- Fixed shelf that splits one bay of a sideboard into two compartments.
- Walls: 1095.5 apart. A bearer 25 wide and 360 long stands on each, under the shelf.
- Datum: the bay's front plane. The back's muntin and the rear post are 416 behind it, the back panel between them 422.
- An oak rail, 20 deep and 36 high, is glued along the shelf's front edge, flush on top; its front face lies on the datum.
- Let down from above before the cabinet's top goes on.
- Load: 30 kg spread evenly and left there; sag 7 mm at most.
- Indoor air, 35 to 65% humidity.
- 400 a year.

Stiffness sets the thickness. Between the bearers the shelf spans 1045.5 mm. Counting the board alone, at 6,000 MPa, 22 mm of plywood sags 5 × 300 × 1045.5³ / (384 × 6,000 × 350,900) = 2.1 mm. Doubled for creep, that is 4.2 mm. An 18 mm board would reach 7.7 and miss the limit; the front rail is then a reserve.

Oak-faced plywood also stays the same size through the year, which a shelf glued at both ends and along its front needs. The rail covers the front edge, and the other edges face walls, so a plain rectangle off the panel saw is enough.

It is 1094.9 × 395.4 mm. The 0.6 mm taken off each way lets it drop between finished walls without scraping them.

The model, in CadQuery:

```python
"""Middle shelf. The origin is in the middle of its underside, 217.7 behind the datum; Y points to the back."""

import cadquery as cq

WIDTH = 2280
DEPTH = 480
FRAME_T = 32
INNER_W = WIDTH - 2 * FRAME_T
INNER_D = DEPTH - 2 * FRAME_T
SHORT = 0.6  # taken off the length and the depth, so that the shelf drops in freely
DIVIDER_T = 25
SHELF_T = 22
SHELF_LIP = 20
BAY_W = (INNER_W - DIVIDER_T) / 2

result = cq.Workplane("XY").box(
    BAY_W - SHORT, INNER_D - SHELF_LIP - SHORT, SHELF_T, centered=(True, True, False)
)
```
